A toy panda robot, 118 mm tall, has a white metal chest with a dark ribbed band on its right side. Design the band; 100,000 are needed a year.

Datum: the waist, in the seam between chest and back; x toward the figure's right, z up.
- It fills a recess 1.35 mm deep. The upper edge runs smoothly through (6.9, 9.3), (11, 7.7), (15.2, 6.8), (20, 7), the lower through (5.4, 6.1), (10.3, 3.1), (15.5, 0.7), (20, 0). The recess is 0.15 mm larger all round. These outlines hold at the seam; toward the front the recess's edges spread by 0.6 degrees a side.
- The recess wraps round the side to the seam, where the back shell closes.
- The chest's section is a superellipse of exponent about 2.7. Half width and depth are 18.6 and 17.7 mm at z 3, and 17.8 and 16.3 mm at z 9.
- It goes on from the front, carries no load, and must not catch fingernails.

The band needs a crisp dark edge on a white chest and carries nothing, so I mould it in black ABS and cement it in. The colour runs right through and needs no masking.

Its back follows the recess floor with 0.02 mm left for cement. The main surface lies 0.3 mm below the chest, which leaves about 1 mm of plastic. Three slanting ribs, each about 1.15 mm wide seen from the front, rise that 0.3 mm and end flush, so the band looks ribbed but nothing stands out for a nail to catch.

The end stops 0.15 mm short of the seam, so the band can't hold the torso halves apart. The edges have 0.6 degrees of draft in the direction the band goes on, which also suits the mould. The parting follows the chest's curve, and the gate sits at the seam end.

The part in FreeCAD (millimetres):

```python
"""Chest band right. Here x runs toward the figure's left, so the band lies at negative x; the front looks along -Y."""

import math
import FreeCAD as App
import Part
from FreeCAD import Vector

DRAFT = 1
PLAY = 0.15  # a side, between moulded or cast pieces
TORSO = (  # z, half width, depth in front, fullness
    (-15.5, 3, 3, 2), (-15.2, 8, 7.5, 2.2), (-14.2, 12.8, 12, 2.4), (-12, 16.1, 15.4, 2.6), (-8, 18.2, 17.4, 2.7),
    (-3, 18.9, 18.1, 2.75), (3, 18.6, 17.7, 2.75), (9, 17.8, 16.3, 2.7), (14, 16.8, 14.2, 2.6),
    (18, 15.4, 11.3, 2.5), (20.8, 12.5, 8.1, 2.3), (22.2, 8, 5.2, 2.1), (22.6, 3, 2, 2))
BAND = ([(6.9, 9.3), (11, 7.7), (15.2, 6.8), (20, 7)], [(20, 0), (15.5, 0.7), (10.3, 3.1), (5.4, 6.1)])
BAND_SINK, BAND_BACK, BAND_RIBS = 0.3, 1.35, (7.7, 9.8, 11.9)


def slope(degrees):
    return math.tan(math.radians(degrees))


def spline(points, **options):
    curve = Part.BSplineCurve()
    curve.interpolate(Points=points, **options)
    return curve


def guide(form):
    """The row at any fraction of the way along smooth curves through the rows of a form."""
    steps = [math.hypot(b[0] - a[0], b[1] - a[1]) for a, b in zip(form, form[1:])]
    stations = [float(sum(steps[:k]) / sum(steps)) for k in range(len(form))]
    sizes = spline([Vector(z, w, depth) for z, w, depth, full in form], Parameters=stations)
    fullness = spline([Vector(z, full, 0) for z, w, depth, full in form], Parameters=stations)

    def row(t):
        size = sizes.value(t)
        return size.x, size.y, size.z, fullness.value(t).y

    return row


torso_row = guide(TORSO)


def form_point(t, angle):
    z, w, depth, full = torso_row(t)
    c, s = math.cos(angle), math.sin(angle)
    r = (abs(c) ** full + abs(s) ** full) ** (-1 / full)
    return Vector(w * r * c, -depth * r * s, z)


def rings(inset, angles, count=16):
    """The sections of the torso as rings of points, set in by inset; the first and the last are flat."""
    sections = []
    for k in range(count):
        t, ring = k / (count - 1), []
        for a in angles:
            along = form_point(min(t + 0.01, 1), a) - form_point(max(t - 0.01, 0), a)
            around = form_point(t, a + 0.05) - form_point(t, a - 0.05)
            ring.append(form_point(t, a) - along.cross(around).normalize() * inset)
        if k in (0, count - 1):
            level = sum(q.z for q in ring) / len(ring)
            ring = [Vector(p.x, p.y, level) for p in ring]
        sections.append(ring)
    return sections


def box(x0, x1, y0, y1, z0, z1):
    return Part.makeBox(x1 - x0, y1 - y0, z1 - z0, Vector(x0, y0, z0))


def skin(inset=0):
    """The half body on the -Y side of its seam, leaning in from the seam for draft."""
    steps = 12
    middle = (TORSO[0][0] + TORSO[-1][0]) / 2
    lean = slope(1.5 * DRAFT) / (middle - TORSO[0][0])
    wires = []
    for ring in rings(inset, [math.pi * k / steps for k in range(-1, steps + 2)]):
        ring = [Vector(p.x * (1 + lean * p.y), p.y, p.z + (p.z - middle) * lean * p.y) for p in ring]
        curve = spline(ring, Parameters=[float(k) for k in range(len(ring))])
        wires.append(Part.Wire([curve.toShape(), Part.makeLine(ring[-1], ring[0])]))
    # solid, not ruled, not closed, degree up to 8
    return Part.makeLoft(wires, True, False, False, 8).cut(box(-60, 60, 0, 30, -60, 60)).Solids[0]


def profile(outline, y):
    """Splines through the runs of an outline (x, z), joined by lines, at y."""
    runs = [[Vector(x, y, z) for x, z in run] for run in outline]
    edges = []
    for run, following in zip(runs, runs[1:] + runs[:1]):
        edges.append(spline(run).toShape())
        edges.append(Part.makeLine(run[-1], following[0]))
    return Part.Wire(edges)


def grown(outline, by):
    points = [Vector(x, z, 0) for run in outline for x, z in run]
    turn = math.copysign(1, sum(a.cross(b).z for a, b in zip(points, points[1:] + points[:1])))
    moved = []
    for before, p, after in zip(points[-1:] + points, points, points[1:] + points[:1]):
        u, v = [(b - a).normalize().cross(Vector(0, 0, turn)) for a, b in ((before, p), (p, after))]
        q = p + (u + v) * (by / (1 + u.dot(v)))
        moved.append((q.x, q.y))
    return [[moved.pop(0) for _ in run] for run in outline]


def band_prism(y0, y1):
    """The band's outline drawn along Y; it widens from y0 to y1 by the draft."""
    wide = grown(BAND, abs(y1 - y0) * slope(DRAFT * 0.6))
    return Part.makeLoft([profile(BAND, y0), profile(wide, y1)], True, True)


def rib(x, y0, y1):
    corners = [(x - 2.2, 1), (x - 1, 1), (x + 1.9, 11), (x + 0.7, 11), (x - 2.2, 1)]
    outline = Part.makePolygon([Vector(px, y0, pz) for px, pz in corners])
    return Part.Face(outline).extrude(Vector(0, y1 - y0, 0))


def make_chest_band_left():
    chest = skin()
    band = skin(BAND_SINK).multiFuse([rib(x, -6, -20).common(chest) for x in BAND_RIBS])
    band = band.common(band_prism(1, -20).cut(box(0, 30, -PLAY, 2, -9, 19)))
    return band.cut(skin(BAND_BACK - 0.02))


piece = make_chest_band_left()

result = piece.mirror(Vector(0, 0, 0), Vector(1, 0, 0))
Part.show(result)
```
